The top plate of a robot cart carries its picking arm. From the middle of the bay's front edge (x right, y back, mm), it rests on two flanges at x ±120 to ±140, ending at y 880, with M5 nuts at x ±130, y 50, 310, 570 and 830.

M4 screws from above hold:
- a guide rail: x −87, y 76 to 716, every 40
- a slide: x 16 and 56, y 204, 364, 524 and 684
- a computer: x −83 and 105, y 815 and 855
- its hood: x −110 and 132, y 802 and 852
- a punnet holder: x −117, y 555 and 655

A cable chain has M3 screws at x 103 and 115, y 306. Leads rise at x 98, y 420, and near y 760. A snagged arm loads the rail with 550 N at one spot. Ten a year.

Every unit is screwed on from above, so the plate itself must hold the threads. I take 6 mm 6061: an M4 screw gets one and a half diameters of thread, with no nuts to reach underneath.

Stiffness agrees. The rail lies 33 mm inside one flange of a 240 mm span. With a 100 mm strip working, 550 N there bends the plate about 0.3 mm; a 3 mm plate would give eight times that.

The outline, 280 x 865 mm, and its windows are laser-cut, then the holes are drilled, tapped or countersunk. The eight M5 screws are sunk flush. Three windows lie under the slide, between its screw rows. One more passes leads near the computer, another lies beneath it, and a 32 mm hole takes the arm's cables in a grommet. The edges are broken on both faces, because hands meet them.

The part in build123d (millimetres):

```python
"""Deck."""

from functools import cache
from itertools import product as pairs
from build123d import *

CLEAR = {2: 2.4, 2.5: 2.9, 3: 3.4, 4: 4.5, 5: 5.5, 6: 6.6, 8: 9, 10: 11}
SINK = 2.24  # ISO 10642 head, in diameters
BODY_W = 280
BODY_L = 880
BAY_TOP = 482
TUBE = 20
CAGE_X = (BODY_W - TUBE) / 2
DECK_T, DECK_FRONT = 6, 15
DECK_Z = BAY_TOP + DECK_T
DECK_SCREW_Y = [BODY_L / 2 + d for d in (-390, -130, 130, 390)]
DECK_WINDOWS = [((-70, 92), (735, 785)), ((-70, 92), (803, 862)), *[((12, 60), (y, y + 124)) for y in (222, 382, 542)]]  # for leads, under the computer, under the slide
DECK_CABLE_AT, DECK_CABLE_D = (98, 420), 32
X_AT = (36, 144, DECK_Z)
RAIL_PITCH = 40
X_FEET = [(x, y) for x in (60, 220, 380, 540) for y in (-20, 20)]
WIDE_RAIL_X = -87
WIDE_RAIL_Y = (56, 736)
HOLDER_T = 2
HOLDER_SCREW_X = -117
HOLDER_SCREW_Y = 50
TRAY_AT = (-216, 605, DECK_Z + HOLDER_T)
DRAG_TAB = 16
DRAG_HOLES = 12
X_DRAG = ((109, 58, DECK_Z + 41), 33.5, 240, 120)
COMPUTER_AT = (11, 835)
COMPUTER_FEET = (188, 40)
HOOD_X = (-100, 122)
HOOD_SCREWS = [(x, y) for x in (HOOD_X[0] - 10, HOOD_X[1] + 10) for y in (802, 852)]
WAY = {"+X": (1, 0, 0), "-X": (-1, 0, 0), "+Y": (0, 1, 0), "-Y": (0, -1, 0), "+Z": (0, 0, 1), "-Z": (0, 0, -1)}
CUT = Mode.SUBTRACT
DOWNWARD = (Align.CENTER, Align.CENTER, Align.MAX)


def both(half):
    return (-half, half)


def grid(us, vs):
    return list(pairs(us, vs))


def corners(du, dv, at=(0, 0)):
    return grid((at[0] - du / 2, at[0] + du / 2), (at[1] - dv / 2, at[1] + dv / 2))


def rectangle(us, vs):
    return [(us[0], vs[0]), (us[1], vs[0]), (us[1], vs[1]), (us[0], vs[1])]


def on(way, level, points=((0, 0),)):
    """Places on a face that looks that way; a point is the other two coordinates, in x, y, z order."""
    k = "XYZ".index(way[1])
    return [Location(Plane((*p[:k], level, *p[k:]), z_dir=WAY[way])) for p in points]


def across(axis, level):
    """The sketch plane square to an axis."""
    return {"X": Plane.YZ.offset(level), "Y": Plane.XZ.offset(-level), "Z": Plane.XY.offset(level)}[axis]


def prism(axis, span, points, radius=0, mode=Mode.ADD):
    with BuildSketch(across(axis, span[0])) as outline:
        Polygon(*points, align=None)
        if radius:
            fillet(outline.vertices(), radius)
    extrude(outline.sketch, amount=span[1] - span[0], dir=WAY["+" + axis], mode=mode)


def slab(axis, span, us, vs, radius=0, mode=Mode.ADD):
    prism(axis, span, rectangle(us, vs), radius, mode)


def drill(places, d, depth):
    with Locations(*places):
        Cylinder(d / 2, depth, align=DOWNWARD, mode=CUT)


def mouth(places, d, wide):
    with Locations(*places):
        Cone(d / 2, wide / 2, (wide - d) / 2, align=DOWNWARD, mode=CUT)


def countersink(places, m, depth):
    drill(places, CLEAR[m], depth)
    mouth(places, CLEAR[m], SINK * m)


HOLDER_SCREWS = [(HOLDER_SCREW_X, TRAY_AT[1] + y) for y in both(HOLDER_SCREW_Y)]


def rail_holes(start, end, pitch=RAIL_PITCH):
    count = int((end - start - 12) // pitch) + 1
    return [(start + end - (count - 1) * pitch) / 2 + k * pitch for k in range(count)]


def tab_holes(drag, run):
    """How far from the bend's middle the screws of a cable chain's end lie, and their two places across."""
    return drag[2 + run] + DRAG_TAB / 2, both(DRAG_HOLES / 2)


DECK_DRAG_HOLES = [(X_DRAG[0][0] + x, X_DRAG[0][1] + tab_holes(X_DRAG, 0)[0]) for x in tab_holes(X_DRAG, 0)[1]]


@cache
def make_deck():
    with BuildPart() as piece:
        slab("Z", (-DECK_T, 0), both(BODY_W / 2), (DECK_FRONT, BODY_L), 2)
        for xs, ys in DECK_WINDOWS:
            slab("Z", (-DECK_T, 0), xs, ys, 10, CUT)
        drill(on("+Z", 0, [DECK_CABLE_AT]), DECK_CABLE_D, DECK_T)
        countersink(on("+Z", 0, grid(both(CAGE_X), DECK_SCREW_Y)), 5, DECK_T)
        drill(on("+Z", 0, [(WIDE_RAIL_X, y) for y in rail_holes(*WIDE_RAIL_Y)]), 4, DECK_T)
        drill(on("+Z", 0, [(X_AT[0] - y, X_AT[1] + x) for x, y in X_FEET] + HOOD_SCREWS + HOLDER_SCREWS + corners(*COMPUTER_FEET, COMPUTER_AT)), 4, DECK_T)
        drill(on("+Z", 0, DECK_DRAG_HOLES), 3, DECK_T)
    return piece.part


result = make_deck()
```
